Over the electronics of a cargo rover goes a cover with a service hatch and the antennas. It carries no rated cargo. Millimetres: x from the centreline, y from mid-length toward the tail.

- Hull: foam seal round the rim; M6 nuts at (±275, 390), (±275, 560), (±180, 634), (±265, 303), each up to 1 mm out of place.
- Hatch lid: 294 x 100, centred at y 560, flush with the cover. Two hinges with pins at y 509.5, x ±95; each has M3 holes 18 apart, 15 from its pin. A frame is welded beneath the opening; its seal pushes the lid up with 90 N.
- Antenna bases at (±232, 466): 16 mm stub, three M4 on a 53 circle, 14 N m of side pull.
- Satellite dome: M12 stud at (240, 606).
- Stiffener: aluminium tube, 25.4 square with 2 mm walls, 470 long, glued beneath the cover along x, centred at y 330.
- Room: x ±292, y 283 to 654.
- Rain and splash. 40 a year.

With no cargo to carry, this cover is set by its openings and by welding. 5052 sheet, 3.04 mm thick, can be TIG-welded to the hatch frame from below, before powder coating. A pressed cover with a raised hatch rim would need a tool for 40 pieces a year; a flat laser-cut sheet needs none.

The sheet is 582 x 369 mm. The hatch opening is 296 x 102 mm, 1 mm clear of the lid all round, with 5 mm corners. It leaves a strip 42 mm wide toward the tail, enough for the screws at y 634. The front edge has no screw over the 530 mm between x ±265, where the foam seal would bow the bare sheet and let rain in; the glued tube keeps it down.

Eight 9 mm holes give the M6 screws 1.5 mm of play for the hull's errors. The antenna stubs pass 17 mm holes, so the three M4 screws alone place each base and take its side pull. The dome's hole is 12.5 mm. The hinge holes are 3.4 mm.

The part in build123d (millimetres):

```python
"""Rear deck."""

import math
from build123d import *

ALU_T = 3.04
CLEAR = {3: 3.4, 4: 4.5, 5: 5.5, 6: 6.6, 8: 9, 10: 11}  # clearance holes, ISO 273
WIDE_HOLE = 9
SIDES = ENDS = (-1, 1)
DECK_X = 291
DECK_SCREW_X = 275
REAR_DECK_Y = (284, 653)
REAR_DECK_SCREWS = [(s * DECK_SCREW_X, y) for s in SIDES for y in (390, 560)] + [(s * 180, 634) for s in SIDES] + [(s * 265, 303) for s in SIDES]
HATCH_W, HATCH_L, HATCH_Y, HATCH_GAP = 294, 100, 560, 1
HINGE_X = 95
HINGE_HOLES = [(-9, 15), (9, 15)]
HINGE_Y = HATCH_Y - (HATCH_L + HATCH_GAP) / 2
ANTENNA_X = 232
ANTENNA_Y = 466
BASE_PCD = 53
DOME_AT = (240, 606)
Z = Vector(0, 0, 1)
UP = (Align.CENTER, Align.CENTER, Align.MIN)
CUT = Mode.SUBTRACT


def ring_of(pcd, count, start=0):
    return [(pcd / 2 * math.cos(a), pcd / 2 * math.sin(a)) for a in (math.radians(start + 360 * k / count) for k in range(count))]


def pegs(points, way, d, length, mode=Mode.ADD):
    with Locations(*[Plane(Vector(p), z_dir=way) for p in points]):
        Cylinder(d / 2, length, align=UP, mode=mode)


def holes(points, way, d, depth):
    pegs(points, way, d, depth, CUT)


def slab(width, length, z0, z1, r=0, at=(0, 0), mode=Mode.ADD, plane=Plane.XY):
    with BuildSketch(plane.offset(z0)) as s:
        with Locations(at):
            RectangleRounded(width, length, r) if r else Rectangle(width, length)
    extrude(s.sketch, amount=z1 - z0, dir=plane.z_dir, mode=mode)


def on_level(points, z, about=(0, 0)):
    return [(about[0] + x, about[1] + y, z) for x, y in points]


def deck_plate(span, screws):
    slab(2 * DECK_X, span[1] - span[0], 0, ALU_T, 3, (0, sum(span) / 2))
    holes(on_level(screws, 0), Z, WIDE_HOLE, ALU_T)


BASE_HOLES = ring_of(BASE_PCD, 3, 90)

with BuildPart() as p:
    deck_plate(REAR_DECK_Y, REAR_DECK_SCREWS)
    slab(HATCH_W + 2 * HATCH_GAP, HATCH_L + 2 * HATCH_GAP, 0, ALU_T, 5, (0, HATCH_Y), CUT)
    holes([(s * HINGE_X + a, HINGE_Y - b, 0) for s in SIDES for a, b in HINGE_HOLES], Z, CLEAR[3], ALU_T)
    holes([(s * ANTENNA_X, ANTENNA_Y, 0) for s in SIDES], Z, 17, ALU_T)
    holes([q for s in SIDES for q in on_level(BASE_HOLES, 0, (s * ANTENNA_X, ANTENNA_Y))], Z, CLEAR[4], ALU_T)
    holes([(*DOME_AT, 0)], Z, 12.5, ALU_T)

result = p.part
```
